Two halves of a mine robot rock against each other by ±10°, and this part joins them. One a year. Measured from its middle, the same both ways:

- Each half has a hub with two plastic bushes, bore 30. They begin 7 mm from the middle and end at 100 mm.
- A 1 mm shim and a standard 30 mm shaft circlip hold each hub from outside.
- An M6 set screw in one hub, 50 mm from the middle, stops it turning there.
- O-rings in the hubs seal on it.
- Six cables of 3 to 7 mm pass from half to half through it. A flanged plastic bush, bore 20, seat 23 and 16.5 long, lines each mouth.
- Worst bending moment 175 N m, between the hubs.
- Mud outside; mass is short.

The cables settle the form: a hollow shaft. I turn it from heavy 6061-T6 tube, 215 mm long, with a bore of 22.2 mm. The outside is 29.92 mm, which gives the bushes 0.08 mm of play, and it is anodised against wear and wet.

Between the hubs the section modulus is π/32 × (29.92⁴ − 22.2⁴) / 29.92 = 1,830 mm³. 175 N m then gives 96 MPa, about a third of yield. Steel would weigh three times as much for strength that isn't needed.

The circlip grooves are Ø28.6 and 1.6 wide, and start 101.1 mm from the middle, just outside the shims. Each mouth is opened to Ø23 for the cable bush. That leaves 2.8 mm of wall under the groove, where the bending has run out. A 1 mm chamfer leads the ends past the O-rings.

The part in CadQuery (millimetres):

```python
"""Rocker axle."""

import cadquery as cq

POD_Y = 95
ROCKER_D, ROCKER_BORE, ROCKER_HALF, ROCKER_PLAY = 30, 22.225, 107.5, 0.08
ROCKER_BUSH = (30, 34, 26, 42, 2)  # bore, seat, length, flange, its thickness
ROCKER_SPIGOT_L = 3
CABLE_BUSH = (20, 23, 16.5, 30, 1.5)  # lines each mouth of the axle
AXLE_CHAMFER = 1
SHIM_T, SHIM_Y = 1, POD_Y + ROCKER_SPIGOT_L + ROCKER_BUSH[4] + 0.1
AXLE_CLIP = (28.6, 1.6, 1.5, 3.5, 5, 2, 4.2, 4)  # DIN 471, 30: groove, its width, thickness, back, lug, plier holes, gap, lug's width

d = ROCKER_D - ROCKER_PLAY
groove = (
    cq.Workplane("XY")
    .workplane(offset=SHIM_Y + SHIM_T)
    .circle(ROCKER_D)
    .circle(AXLE_CLIP[0] / 2)
    .extrude(AXLE_CLIP[1])
)

result = (
    cq.Workplane("XY")
    .cylinder(2 * ROCKER_HALF, d / 2)
    .faces("|Z")
    .edges()
    .chamfer(AXLE_CHAMFER)
    .faces(">Z")
    .workplane(origin=(0, 0, 0))
    .hole(ROCKER_BORE)
    .faces(">Z")
    .workplane(origin=(0, 0, 0))
    .hole(CABLE_BUSH[1], CABLE_BUSH[2])
    .faces("<Z")
    .workplane(origin=(0, 0, 0))
    .hole(CABLE_BUSH[1], CABLE_BUSH[2])
    .cut(groove)
    .cut(groove.mirror("XY"))
)
```
